Oil pushes the depth-stop screw of a hydraulic press brake up against the floor of the gearbox on its cylinder, and I need the ring that takes this thrust. It lies in a 110 mm bore between the screw's steel collar, 108 mm in diameter, and the ductile-iron floor 4.0 mm above it; a 32 mm neck runs up through the middle, the floor is 18 mm thick under a round room of 110 mm, and the screw must keep 0.4 mm of end play. At 230 bar on its 75 mm stem the screw pushes with 102 kN while it stands still, it turns at about 18 rpm only without pressure, dust is kept out, and we need 400 a year.

The ring has to carry 102 kN at rest and let a steel collar turn slowly under cast iron. I turn it from cast bronze tube and part it off, because bronze slides on both without seizing.

The gap is 4.0 mm and the end play 0.4 mm, so the ring is 3.6 mm thick. Its outside is 109.8 mm, which drops into the 110 mm bore and stays centred within 0.1 mm.

The bore is 90 mm, far larger than the neck needs. That puts the load on a mean diameter of about 99 mm, only 5.5 mm inside the wall of the room above, so the 18 mm floor is hardly bent. A ring close to the neck would press on the middle of the floor. The collar still covers the ring from 90 to 108 mm, which is 2,800 mm², and 102,000 / 2,800 gives 36 N/mm².

The model, in FreeCAD:

```python
"""Collar washer."""

import FreeCAD as App
import Part
from FreeCAD import Vector

CYL_H = 365
THRUST_Z = 294
THRUST_D = 110
THRUST_H = 27
THRUST_RING_T = 8
COLLAR_T = 32
COLLAR_WASHER_BORE = 90
COLLAR_TOP = THRUST_Z + THRUST_H + THRUST_RING_T + COLLAR_T
COLLAR_PLAY = 0.4  # the stop screw's end play; the piston pulls the screw down on its bearing, so it doesn't enter the bend's depth


def ring(bore, d, z, height):
    base = Vector(0, 0, z)
    return Part.makeCylinder(d / 2, height, base).cut(Part.makeCylinder(bore / 2, height, base))


bore = COLLAR_WASHER_BORE
d = THRUST_D - 0.2
z = 0
height = CYL_H - COLLAR_TOP - COLLAR_PLAY

result = ring(bore, d, z, height)
Part.show(result)
```
